The shift wire of a bicycle derailleur is pinched under a steel tab. This bolt does the pinching.

- The tab is 1.8 mm thick. Its hole can be shaped to suit.
- Below it come the 1.2 mm wire in a grooved washer, 1.8 mm thick and standing 0.4 mm off the tab; then a plain washer of 1 mm; then a standard M5 nut, 4.7 mm high.
- Above the tab, another part of the linkage sweeps past, 3.9 mm from the tab's upper face.
- The fitter has one hand on the wire and one spanner on the nut, and nothing to hold the bolt with.
- The wire must not slip at 200 N. Expect 5 N m on the nut, and several refittings.
- Rain and road salt.
- 500,000 a year.

The bolt must hold itself, so a square neck of 5.1 mm sits under the head, in a square hole. Over its 0.8 mm corners it measures about 6.5 mm and can't turn. It is 1.6 mm long, shorter than the tab is thick, so the head always seats.

The head is a flat pan with a rounded rim, 10 mm across and only 1.8 mm high, which leaves 2.1 mm to the part that sweeps past.

To hold 200 N between two faces at a friction of 0.15, the wire needs 200 / 0.3 = 670 N. A torque of 5 N m gives about 5 kN in an M5 thread, or 350 MPa over 14.2 mm². That calls for class 8.8, so the bolt is headed from 23MnB4, thread-rolled, hardened and zinc plated.

Tab, washers and nut add up to 9.7 mm. The bolt is 12.5 mm long, so its thread fills the nut and 2.8 mm is left to start it by hand.

The part in OpenSCAD (millimetres):

```openscad
// Cable bolt.

$fn = 96;

SQUARE_R = 0.8;
M5 = 5;
CLAMP_HEAD = [10, 1.8];
CLAMP_L = 12.5;
CLAMP_NECK = [5.1, 1.6]; // square

head_d = CLAMP_HEAD[0];
head_h = CLAMP_HEAD[1];
eps = 0.01;

// shank and pan head
module body() {
    r = head_h / 2;
    steps = $fn / 4;
    rotate_extrude()
        polygon(concat(
            [
                [0, -CLAMP_L],
                [M5 / 2 - 0.5, -CLAMP_L],
                [M5 / 2, 0.5 - CLAMP_L],
                [M5 / 2, 0],
                [head_d / 2, 0]
            ],
            [for (i = [0 : steps])
                let (a = 90 * i / steps)
                [head_d / 2 - r + r * cos(a), head_h - r + r * sin(a)]],
            [[0, head_h]]
        ));
}

module neck() {
    translate([0, 0, -CLAMP_NECK[1]])
        linear_extrude(height = CLAMP_NECK[1] + eps)
            offset(r = SQUARE_R)
                offset(delta = -SQUARE_R)
                    square(CLAMP_NECK[0], center = true);
}

union() {
    body();
    neck();
}
```
